A cabinet's side door leaves a narrow gap in the side sheet, and the maker wants a red line to show in it. The line should be visible along the gap's lower edge and up the slanting edge in front of it.

Corners of the opening, as y from the cabinet's front and z above the ground, in mm: (64, 402), (168, 280), (1,074, 280). Their inner radius is 2 mm.

- The gap is 5 mm wide along these two edges, and the door must never touch the part.
- The part must stop short of both end corners; beyond the rear one, the door's edge swings inward.
- Its outer face is flush with the side sheet. Behind that, 19 mm of depth is free along the opening's lining.
- It is glued to the opening's edge, and carries no load.
- Sun, rain, −10 to +40 °C.
- 200 a year; the same part should fit right and left.

The colour has to last outdoors on a part too thin to paint well, so I cut it from acrylic that is red throughout. A laser gives clean edges straight from the sheet, without a die.

The strip is 4 mm wide in a 5 mm gap, which leaves the door 1 mm. It is 8 mm thick from front to back. That gives the glue a broad face along the opening's lining.

It is one bent line, about 900 mm along the bottom and 150 mm up the slanting edge. A single piece keeps the two runs in line at the corner, where its outer edge is rounded to 2 mm to sit in the opening.

Each end stops 8 mm short of its corner, measured along y at the rear and along z in front. At the rear that keeps it clear of the edge that swings inward. The blank is flat with plain faces, so turned over it fits the other side.

The model, in FreeCAD:

```python
"""Door accent. The red strip in the gap under a door. It is drawn flat: x is the brief's y, y is the brief's z, and z runs through the thickness."""

import math

import FreeCAD as App
import Part
from FreeCAD import Vector

SKIN = 2  # outer sheet; inner bend radii equal the thickness
ACCENT_T = 8
DOOR = [(168, 280), (1074, 280), (1163, 362), (1163, 728), (1060, 846), (334, 1039), (214, 926), (64, 402)]

gap = 4  # width of the strip, square to the door's edge
corner_x, bottom = DOOR[0]
right = DOOR[1][0] - 8
top = DOOR[7][1] - 8

# The door's slanting left edge
run = DOOR[7][0] - corner_x
rise = DOOR[7][1] - bottom
gap_x = gap * math.hypot(run, rise) / rise  # the gap, measured along x


def edge_x(y):
    """Where the slanting edge is at a height y."""
    return corner_x + (y - bottom) * run / rise


points = [
    Vector(corner_x, bottom, 0),
    Vector(right, bottom, 0),
    Vector(right, bottom + gap, 0),
    Vector(edge_x(bottom + gap) + gap_x, bottom + gap, 0),
    Vector(edge_x(top) + gap_x, top, 0),
    Vector(edge_x(top), top, 0),
]
strip = Part.Face(Part.makePolygon(points + points[:1])).extrude(Vector(0, 0, ACCENT_T))

# Only the outer corner is rounded
corner = Vector(corner_x, bottom, ACCENT_T / 2)
result = strip.makeFillet(SKIN, [e for e in strip.Edges if e.CenterOfMass.distanceToPoint(corner) < 0.01])
Part.show(result)
```
